This is the sliding arm of a lathe loader. It moves through a saddle on one face, and a tool carriage runs along the other. Datum: the motor end, mid-height and mid-thickness.

- End plates close it at 0 and 1,122 mm, each held by three M5 screws: one at height 36 mm at mid-thickness, two at height -36 mm, ±10 mm across.
- Each face seats two 15 mm wide rails, 18 mm from mid-thickness, centred at heights ±37.5 mm. M4 holes lie every 60 mm back from 1,069 mm, up to 16 a rail. The rails need straight edges to be pushed against.
- At each end sits a 47 mm high pulley fork; its 50 mm pulley is centred 41 mm in.
- Belt pads 38 mm high run along both faces, 17 mm from mid-thickness.
- The drive stands on top, with M6 through bolts and nuts at 117 and 158 mm, ±10 mm across. Its end block takes M6 screws at 972 and 994 mm, ±10 mm across; 6 mm dowels at 115, 165, 966 and 996 mm locate both.
- Also on top: a cable chain's shelf (M4 at 36 and 78 mm) and three limit switches (M3 at 254.5, 884.5 and 919.5 mm, ±5 mm across).
- On the faces: a cover each side of the motor-end pulley (M3 at 19 and 53 mm, heights ±38 mm), a stop on the carriage's face (M6 at 124 and 151 mm, height -37.5 mm) and two on the saddle's face (M6 at 184 and 200 mm, and at 1,098 and 1,114 mm, height 37.5 mm).
- Load: 9 kg, 590 mm beyond the last support. Sag under it: at most 0.1 mm.
- The arm is lifted and accelerated, so keep it light.

Build rate: 120 a year.

Stiffness for its weight decides this piece. I take one 6061 bar, 90 mm high and 36 mm thick at the rail seats, and remove the middle, where it adds little. A channel 48 mm high and 8 mm deep runs along each face; the belt pads pass in it with 7 mm to spare. Twenty windows, 35 x 40 mm, go through the 20 mm web that is left.

At a window the second moment is still 1.93 million mm⁴, so 88 N at 590 mm bends the overhang 0.045 mm.

The two windows nearest the motor are 48 mm high, flush with the flange, so the drive's nuts sit flat on it. Slots 72 mm deep at the ends take fork and pulley. Beside the rails, lands 2 mm high are left as locating edges.

Everything but the end holes is milled from the faces and edges of the bar. Those are drilled in a jig, and the arm is anodised.

CAD program (build123d, mm):

```python
"""Arm body. The origin is at mid-height and mid-thickness, 816 mm from the motor end, which lies at y = -816; x runs across the arm and z up."""

import itertools
import math
from dataclasses import dataclass, replace
from build123d import *

UP, DOWN, RIGHT, LEFT, BACK, FRONT = (0, 0, 1), (0, 0, -1), (1, 0, 0), (-1, 0, 0), (0, 1, 0), (0, -1, 0)
CUT = Mode.SUBTRACT
PITCH = {3: 0.5, 4: 0.7, 5: 0.8, 6: 1, 8: 1.25, 16: 2}
CLEARANCE = {3: 3.4, 4: 4.5, 5: 5.5, 6: 6.6, 8: 9}
COUNTERBORE = {3: 6.5, 4: 8, 5: 10, 6: 11, 8: 14}
SKIM, FACED = 2, 1  # milled after welding off a tube where rails or a drive lie, and off a plate that carries an axis
LAND = 2  # height of the datum edges that rails and guide blocks are pushed against
DOWEL_FIT, REAM_STOCK, REAM_RUNOUT = 0.02, 0.3, 1.5  # a dowel is so tight in one piece and so free in the other
X_RANGE = (-195, 305)
Y_RANGE = (-420, 30)
Z_RANGE = (-120, 510)
COLUMN_TOP = 1009
TOP_PLATE = (310, 200, 15 - FACED)
SADDLE_T = 15
SADDLE_Z = COLUMN_TOP + TOP_PLATE[2]
SADDLE_TOP = SADDLE_Z + SADDLE_T


@dataclass(frozen=True)
class Guide:
    """A profile rail and its block, to the catalogue's sizes."""
    name: str
    rail_w: float
    rail_h: float
    rail_seat: float
    screw: int
    height: float
    width: float
    body: float
    length: float
    holes: tuple


RAIL_PITCH = 60
RAIL_END = 20
HG15 = Guide("linear guide HGH15CA", 15, 15, 9.7, 4, 28, 34, 39, 61, (26, 26))
EG15 = Guide("linear guide EGH15CA", 15, 12.5, 7.2, 4, 24, 34, 40, 57, (26, 26))
BEAM = (120, 100, 8, 12)  # width, height, wall, corner
BEAM_X = (-690, 431)
BEAM_FLANGE_T = 15 - FACED
LIFT_PLATE_X, LIFT_PLATE_T = BEAM_X[1] + BEAM_FLANGE_T, 15
UPRIGHT = (50, 100, 8, 9)  # along x, along y, wall, corner
UPRIGHT_FACE = LIFT_PLATE_X + LIFT_PLATE_T + HG15.height
UPRIGHT_X = UPRIGHT_FACE - SKIM + UPRIGHT[0] / 2
UPRIGHT_Y = 30
UPRIGHT_FRONT = UPRIGHT_Y - UPRIGHT[1] / 2
ARM_W, ARM_H, ARM_Y = 36, 90, (-816, 306)
ARM_SADDLE_T = 12
ARM_BACK = UPRIGHT_FACE - ARM_SADDLE_T - EG15.height
ARM_FACE, ARM_X, ARM_Z = ARM_BACK - ARM_W, ARM_BACK - ARM_W / 2, 827
ARM_TOP = ARM_Z + ARM_H / 2
CHANNEL_H, CHANNEL_DEPTH = 48, 8
WINDOW, WINDOW_PITCH, WINDOWS, TALL_WINDOWS = (35, 40, 6.5), 47, 20, 2  # the tall ones take the nuts of the drive's housing
Z_GAUGE, Z_RAIL_START, Z_LAND_END = 37.5, 273, -600
Z_RAIL_CUTS = ((15, 0), (16, 0), (16, 0), (15, 28))  # holes and extra length: the first and the last end at a stop
END_PLATE_T = 12
FORK_SLOT = 72
IDLER_COVER_Y = -780
ARM_STOP, ARM_STOP_Y = (19, 60, 18), -645  # a backstop for the carriage
SADDLE_STOP = (37, 32)
SADDLE_STOP_Y = (-608, 274)
COVER_T = 1.5
BRACKET_T = 3
AXIS_H = 44
FOOT_T = 16
END_WALL = 16
X_FOOT, X_END_FOOT = 35, (42, 30)  # on the beam the feet reach down from under the cover
NUT_BRACKET_L = 32
SWITCH = (17, 17, 28)
OVERTRAVEL = 1.5
HOME_WAY = 35


@dataclass(frozen=True)
class Servo:
    """A servo motor's face and length, to the usual 80, 60 and 40 mm frames, its rated torque and the diameter of its coupling."""
    frame: float
    length: float
    pilot: float
    pcd: float
    shaft: float
    shaft_l: float
    flange: float
    torque: float
    coupling: float = 0


SERVO, BRAKE_SERVO = Servo(60, 76, 50, 70, 14, 30, 7, 1.27, 34), Servo(80, 138, 70, 90, 19, 35, 8, 2.39, 40)
BEAM_SERVO = Servo(60, 102, 50, 70, 14, 30, 7, 1.91, 34)


@dataclass(frozen=True, eq=False)
class Drive:
    """Where a drive stands, its length to the end block, its nut along it, its stroke, its lead, the nut's height and its motor."""
    at: Location
    span: float
    nut: float
    stroke: tuple
    lead: float
    reach: float
    motor: Servo = SERVO
    nut_turn: float = 0

    @property
    def switches(self):
        """Overtravel just past both ends of the stroke, and home before the far one; the lift's home switch is on its plate."""
        near, far = sorted(self.nut - sum(self.axis) * travel for travel in self.stroke)
        edge = NUT_BRACKET_L / 2 + OVERTRAVEL
        return near - edge, *([] if self.axis == DOWN else [far + edge - HOME_WAY]), far + edge

    @property
    def nut_at(self):
        return self.at * Pos(0, 0, self.nut) * Rot(0, 0, self.nut_turn)

    @property
    def end_at(self):
        return self.at * Pos(0, 0, self.span)

    @property
    def axis(self):
        return tuple(round(v) for v in Plane(self.at).z_dir)

    @property
    def top(self):
        return tuple(round(v) for v in Plane(self.at).y_dir)


def frame(origin, x_dir, z_dir):
    return Location(Plane(origin, x_dir, z_dir))


X_SCREW_Z = 1126
X_DRIVE = Drive(frame((-541, SKIM - BEAM[0] / 2 - AXIS_H, X_SCREW_Z), UP, RIGHT), 941, 455, X_RANGE, 20, X_SCREW_Z - SADDLE_TOP, BEAM_SERVO)
Y_DRIVE = Drive(frame((UPRIGHT_X, UPRIGHT_FRONT + UPRIGHT[1] - SKIM + AXIS_H, 1660), LEFT, DOWN), 685, 585, Y_RANGE, 10, UPRIGHT_X - UPRIGHT_FACE + HG15.height, BRAKE_SERVO, 180)
Z_DRIVE = Drive(frame((ARM_X, -718, ARM_TOP + AXIS_H), LEFT, BACK), 846, 670, Z_RANGE, 20, ARM_W / 2 + EG15.height)
DRIVES = (X_DRIVE, Y_DRIVE, Z_DRIVE)
ARM_AT = Pos(ARM_X, 0, ARM_Z)
Z_RAILS_AT = [frame((x, Z_RAIL_START, ARM_Z + z), FRONT, way) for x, way in ((ARM_BACK, RIGHT), (ARM_FACE, LEFT)) for z in (Z_GAUGE, -Z_GAUGE)]
ARM_ENDS_AT = [Pos(ARM_X, y, ARM_Z) * Rot(0, 0, turn) for y, turn in zip(ARM_Y, (0, 180))]
IDLER_COVERS_AT = [frame((ARM_X + s * ARM_W / 2, IDLER_COVER_Y, ARM_Z), FRONT, (s, 0, 0)) for s in (1, -1)]
ARM_STOP_AT = Pos(ARM_FACE, ARM_STOP_Y, ARM_Z - Z_GAUGE)
SADDLE_STOPS_AT = [Pos(ARM_BACK, y, ARM_Z + Z_GAUGE) * Rot(turn, 180, 0) for y, turn in zip(SADDLE_STOP_Y, (0, 180))]


@dataclass(frozen=True)
class Screws:
    """One screwed joint. Its places lie on the tapped piece's face, z toward the heads, which bear at grip and are sunk so deep."""
    d: int
    length: float
    places: tuple
    grip: float
    sunk: float = 0
    head: str = "Cap"

    @property
    def name(self):
        return f"{self.head} screw M{self.d}x{self.length}"

    def at(self, *frames):
        return replace(self, places=tuple(f * p for f in frames for p in self.places))


@dataclass(frozen=True)
class Dowels:
    """The ISO 2338 pins that locate one joint. Their places lie on the face of the piece in which they are pressed so deep."""
    d: int
    length: int
    places: tuple
    deep: float
    at = Screws.at

    @property
    def name(self):
        return f"Dowel {self.d}x{self.length}"


def spots(way, points):
    return tuple(Location(Plane(p, z_dir=way)) for p in points)


def grid(way, *axes):
    return spots(way, itertools.product(*(a if isinstance(a, (tuple, list)) else [a] for a in axes)))


def both(offset, about=0):
    return about - offset, about + offset


def rail_screws(guide, count):
    return Screws(guide.screw, 16, grid(UP, [RAIL_END + RAIL_PITCH * k for k in range(count)], 0, 0), guide.rail_seat, guide.rail_h - guide.rail_seat)


Z_RAIL_SCREWS = [rail_screws(EG15, holes).at(at) for at, (holes, _) in zip(Z_RAILS_AT, Z_RAIL_CUTS)]
END_PLATE_SCREWS = Screws(5, 20, spots(FRONT, ((0, 0, 36), (-10, 0, -36), (10, 0, -36))), END_PLATE_T)
IDLER_COVER_SCREWS = Screws(3, 8, grid(UP, both(17), both(38), 0), COVER_T, head="Button")
ARM_STOP_SCREWS = Screws(6, 25, grid(LEFT, 0, (-20, -47), 0), ARM_STOP[0] - 6.5, 6.5)
SADDLE_STOP_SCREWS = Screws(6, 40, grid(LEFT, 0, (-8, -24), 0), SADDLE_STOP[0] - 6.5, 6.5)
ARM_SHELF_SCREWS = Screws(4, 12, grid(UP, ARM_X, (-780, -738), ARM_TOP), BRACKET_T)
FOOT_SCREWS, X_FOOT_SCREWS = (Screws(6, 25, grid(BACK, x, -AXIS_H, (19, 60)), FOOT_T) for x in (both(10), (8 - X_FOOT, 10)))
Z_FOOT_BOLTS = Screws(6, 45, FOOT_SCREWS.at(Pos(0, (CHANNEL_H - ARM_H) / 2, 0)).places, FOOT_T + (ARM_H - CHANNEL_H) / 2)  # through the arm's flange, into nuts
END_FOOT_SCREWS = Screws(6, 25, grid(BACK, both(10), -AXIS_H, (END_WALL + 12, END_WALL + 34)), FOOT_T)
X_END_FOOT_SCREWS = Screws(6, 25, grid(BACK, (8 - X_END_FOOT[0], 25), -AXIS_H, END_WALL + 7), FOOT_T)
SWITCH_SCREWS = Screws(3, 20, grid(BACK, both(5), 0, 14), SWITCH[1] - 3, 3)
FOOT_DOWELS, END_FOOT_DOWELS, X_END_FOOT_DOWELS = (Dowels(6, 24, grid(BACK, x, -AXIS_H, z), 24 - FOOT_T) for x, z in ((0, (17, 67)), (0, (22, 52)), (both(14), END_WALL + 7)))
FEET = {X_DRIVE: (X_FOOT_SCREWS, FOOT_DOWELS), Y_DRIVE: (FOOT_SCREWS, FOOT_DOWELS), Z_DRIVE: (Z_FOOT_BOLTS, FOOT_DOWELS)}
END_FEET = {d: (X_END_FOOT_SCREWS, X_END_FOOT_DOWELS) if d is X_DRIVE else (END_FOOT_SCREWS, END_FOOT_DOWELS) for d in DRIVES}


def block(x, y, z, mode=Mode.ADD):
    """A box between two values on each axis."""
    with Locations((sum(x) / 2, sum(y) / 2, sum(z) / 2)):
        Box(abs(x[1] - x[0]), abs(y[1] - y[0]), abs(z[1] - z[0]), mode=mode)


def rod(d, z0, z1, mode=Mode.ADD, at=(Location(),)):
    """A cylinder along z between two heights, at each place."""
    with Locations(*(p * Pos(0, 0, (z0 + z1) / 2) for p in at)):
        Cylinder(d / 2, abs(z1 - z0), mode=mode)


def seen_from(at, joints):
    return [s.at(at.inverse()) for s in joints]


def clearance_holes(*joints, at=Location()):
    """Clearance holes and counterbores of screwed joints, in the piece that stands at that place."""
    for s in seen_from(at, joints):
        rod(CLEARANCE[s.d], 0, s.grip, CUT, s.places)
        if s.sunk:
            rod(COUNTERBORE[s.d], s.grip, s.grip + s.sunk, CUT, s.places)


def thread_depth(s):
    return math.ceil(2 * (s.length - s.grip + 1.5 * PITCH[s.d])) / 2


def tapped_holes(*joints, at=Location(), through=0):
    """Tapped holes of screwed joints: through a wall of that thickness, or blind with the core drilled deeper."""
    for s in seen_from(at, joints):
        rod(s.d, 0, -(through or thread_depth(s)), CUT, s.places)
        if not through:
            rod(s.d - PITCH[s.d], 0, -thread_depth(s) - 2 * PITCH[s.d], CUT, s.places)


def reamed(d, depth, places, blind):
    """Reamed holes up or down z from each place; a blind one is drilled deeper."""
    rod(d, 0, depth, CUT, places)
    if blind:
        rod(round(d - REAM_STOCK, 1), 0, depth + math.copysign(REAM_RUNOUT, depth), CUT, places)


def dowel_seats(*joints, at=Location(), through=0):
    """The holes in which dowels are pressed: through a wall of that thickness, or blind."""
    for s in seen_from(at, joints):
        reamed(s.d - DOWEL_FIT, -(through or s.deep), s.places, not through)


def outline(points, plane=Plane.XY, radius=0):
    """A closed outline on a plane, with rounded corners if a radius is given."""
    with BuildSketch() as sketch:
        Polygon(*points, align=None)
        if radius:
            fillet(sketch.vertices(), radius)
    return plane * sketch.sketch


def rounded(w, h, r, plane=Plane.XY, centre=(0, 0)):
    return outline([(centre[0] + x * w / 2, centre[1] + y * h / 2) for x, y in ((-1, -1), (1, -1), (1, 1), (-1, 1))], plane, r)


def drive_screws(drive):
    """What a drive screws into the link that carries it."""
    return FEET[drive][0].at(drive.at), END_FEET[drive][0].at(drive.end_at), SWITCH_SCREWS.at(*(drive.at * Pos(0, -AXIS_H, z) for z in drive.switches))


def drive_dowels(drive):
    return FEET[drive][1].at(drive.at), END_FEET[drive][1].at(drive.end_at)


edge, (width, height, r), (bolts, *screws) = Z_GAUGE - EG15.rail_w / 2, WINDOW, drive_screws(Z_DRIVE)
with BuildPart() as arm:
    block(both(ARM_W / 2), ARM_Y, both(ARM_H / 2))
    block(both(ARM_W / 2 + LAND), (Z_LAND_END, Z_RAIL_START), both(edge))
    for s in (-1, 1):
        block((s * ARM_W, s * (ARM_W / 2 - CHANNEL_DEPTH)), ARM_Y, both(CHANNEL_H / 2), CUT)
    for y in ARM_Y:
        extrude(rounded(2 * FORK_SLOT, CHANNEL_H, r, Plane.YZ, (y, 0)), ARM_W, both=True, mode=CUT)
    with BuildSketch(Plane.YZ):
        for k in range(WINDOWS):
            with Locations((sum(ARM_Y) / 2 + WINDOW_PITCH * (k - (WINDOWS - 1) / 2), 0)):
                RectangleRounded(width, CHANNEL_H if k < TALL_WINDOWS else height, r)
    extrude(amount=ARM_W, both=True, mode=CUT)
    tapped_holes(*Z_RAIL_SCREWS, END_PLATE_SCREWS.at(*ARM_ENDS_AT), IDLER_COVER_SCREWS.at(*IDLER_COVERS_AT), ARM_STOP_SCREWS.at(ARM_STOP_AT),
                 SADDLE_STOP_SCREWS.at(*SADDLE_STOPS_AT), *screws, ARM_SHELF_SCREWS, at=ARM_AT)
    clearance_holes(bolts, at=ARM_AT)
    dowel_seats(*drive_dowels(Z_DRIVE), at=ARM_AT)

result = arm.part
```
